In an electric prosthetic hand this part joins two frame plates to a wrist that the wearer turns by hand; it is flush with the 45 mm wrist, sees some sweat, and 2,000 are needed a year. Measured from the wrist axis and the face z = 0 (fingers upward), a friction washer of 40 mm with a 14 mm bore bears on that face, a thrust washer keyed by flats 12.5 mm apart lies at z -4.5 to -6, an M12 × 1 ring nut at -7 to -10 pulls with 590 N, and a 4 mm stop pin at x 11.3 takes 5 N·m of twist. One plate stands on z = 3.2 with two upright M3 threads at x ±8, y 14; the other has its inner face at y -11 and is held by M2.5 screws at x ±10.6, z 10.1, while four leads of up to 0.9 mm pass along the axis.

Nearly everything is round, so I turn the part from 6061-T6 bar, mill the posts and flats, and anodise it.

The hub is a 13.96 mm journal, then a relief of 10.5 mm and the M12 thread. A 7 mm bore passes the leads and leaves 1.75 mm of wall at the relief: 590 N / 48 mm² = 12 MPa. Two flats 12.2 mm apart key the thrust washer.

The M3 screws come from below, 16 mm from the axis, where the friction washer covers them. Their holes are therefore countersunk in the 3.2 mm flange.

Two posts, 5 × 5 mm and 9.5 mm high, reach the second plate's face and are tapped M2.5 right through. The stop pin is pressed into a 3.97 mm hole. At 5 N·m it takes 440 N below the flange, so it also tilts in its 3.2 mm deep hole, whose edge must be tested.

The model, in build123d:

```python
"""Base."""

import math
from build123d import *

def polar(radius, angle, about=(0, 0)):
    return (about[0] + radius * math.cos(math.radians(angle)), about[1] + radius * math.sin(math.radians(angle)))


RUN = 0.04
PRESS = 0.03
LEAD_IN, HUB_LEAD = 0.3, 0.2
CLEAR = {2: 2.2, 2.5: 2.7, 3: 3.2}  # ISO 273 fine
WRIST_D = 45
DISC_Y = 15.5
DISC_T = 7.8
DRAG_T = 1
STOP_R = 11.3
STOP_PIN = 4
BASE_Y, BASE_T, BASE_EDGE = DISC_Y + DISC_T + DRAG_T, 3.2, 2.5
HUB_D = 14
HUB_JOURNAL = 5.4
HUB_THREAD = 12
HUB_L = 10.5
HUB_BORE = 7
HUB_RELIEF, HUB_FLAT, HUB_FLAT_FROM = (10.5, 1.6), 6.1, 4.1  # the flats key the thrust washer
POST_W, POST_L, POST_H = 5, 5, 9.5
FOOT_SCREW_X = 8
FOOT_SCREW_Z = -14
MOTOR = (0, 45)
PLATE_Z = 11
FLANGE_SCREW_R = 15
FLANGE_ANGLES = (45, 135, 225, 315)
UP = (Align.CENTER, Align.CENTER, Align.MIN)
FROM_X = (Align.MIN, Align.CENTER)


def two_flats(flat, start, end):
    """What the mill takes off a round piece for a flat on each side."""
    with BuildPart(mode=Mode.PRIVATE) as scrap:
        with BuildSketch(Plane.XY.offset(start)):
            with PolarLocations(flat, 2):
                Rectangle(flat, 4 * flat, align=FROM_X)
        extrude(amount=end - start)
    return scrap.part


def stepped(steps, start=0.0, lead=LEAD_IN):
    """The outline (radius, z) of a shaft from steps (diameter, end), with a chamfer at both ends and a taper onto a press seat."""
    points, z = [], start
    for diameter, end in steps:
        if points and 0 < points[-1][0] - diameter / 2 < 0.1:
            points[-1] = (points[-1][0], z - 2 * LEAD_IN)
        points += [(diameter / 2, z), (diameter / 2, end)]
        z = end
    (r0, z0), (r1, z1) = points[0], points[-1]
    return [(r0 - lead, z0), (r0, z0 + lead), *points[1:-1], (r1, z1 - lead), (r1 - lead, z1)]


def section(outline, bore=0.0, lead=LEAD_IN):
    """The half section to revolve about z: an outline (radius, z) closed by the axis, or by a bore with chamfered mouths."""
    z0, z1, r = outline[0][1], outline[-1][1], bore / 2
    inside = [(r + lead, z1), (r, z1 - lead), (r, z0 + lead), (r + lead, z0)] if bore and lead else [(r, z1), (r, z0)]
    with BuildSketch(Plane.XZ, mode=Mode.PRIVATE) as half:
        Polygon(*outline, *inside, align=None)
    return half.sketch


POST_X, POST_SCREW_H = polar(FLANGE_SCREW_R, FLANGE_ANGLES[-1], (0, MOTOR[1] - BASE_Y))
POSTS = [(side * POST_X, POST_L / 2 - PLATE_Z) for side in (1, -1)]
FOOT_SCREWS = [(side * FOOT_SCREW_X, -FOOT_SCREW_Z) for side in (1, -1)]
FOOT_SINK = 6.9  # ISO 10642 M3
HUB_OUTLINE = [*stepped([(HUB_THREAD, -HUB_JOURNAL - HUB_RELIEF[1]), (HUB_RELIEF[0], -HUB_JOURNAL)], -HUB_L, 2 * LEAD_IN)[:4],
               (HUB_RELIEF[0] / 2, -HUB_JOURNAL),
               *stepped([(HUB_D - RUN, 0), (WRIST_D, BASE_T)], -HUB_JOURNAL, HUB_LEAD)[:3],
               (WRIST_D / 2 - LEAD_IN, 0), (WRIST_D / 2, LEAD_IN), (WRIST_D / 2, BASE_T)]

with BuildPart() as base:
    revolve(section(HUB_OUTLINE, HUB_BORE), Axis.Z)
    fillet(base.edges().group_by(Axis.Z)[-1].sort_by(SortBy.RADIUS)[-1], BASE_EDGE)
    add(two_flats(HUB_FLAT, -HUB_JOURNAL, -HUB_FLAT_FROM), mode=Mode.SUBTRACT)
    with BuildSketch(Plane.XY.offset(BASE_T)):
        with Locations(*POSTS):
            Rectangle(POST_W, POST_L)
    extrude(amount=POST_H)
    with Locations(*[Location((x, y, POST_SCREW_H), (90, 0, 0)) for x, y in POSTS]):
        Cylinder(2.5 / 2, POST_L, mode=Mode.SUBTRACT)  # M2.5
    with Locations(*[Location((x, y, 0), (180, 0, 0)) for x, y in FOOT_SCREWS]):
        CounterSinkHole(CLEAR[3] / 2, FOOT_SINK / 2, BASE_T, 90)
    with Locations((STOP_R, 0, 0)):
        Cylinder((STOP_PIN - PRESS) / 2, BASE_T, align=UP, mode=Mode.SUBTRACT)

result = base.part
```
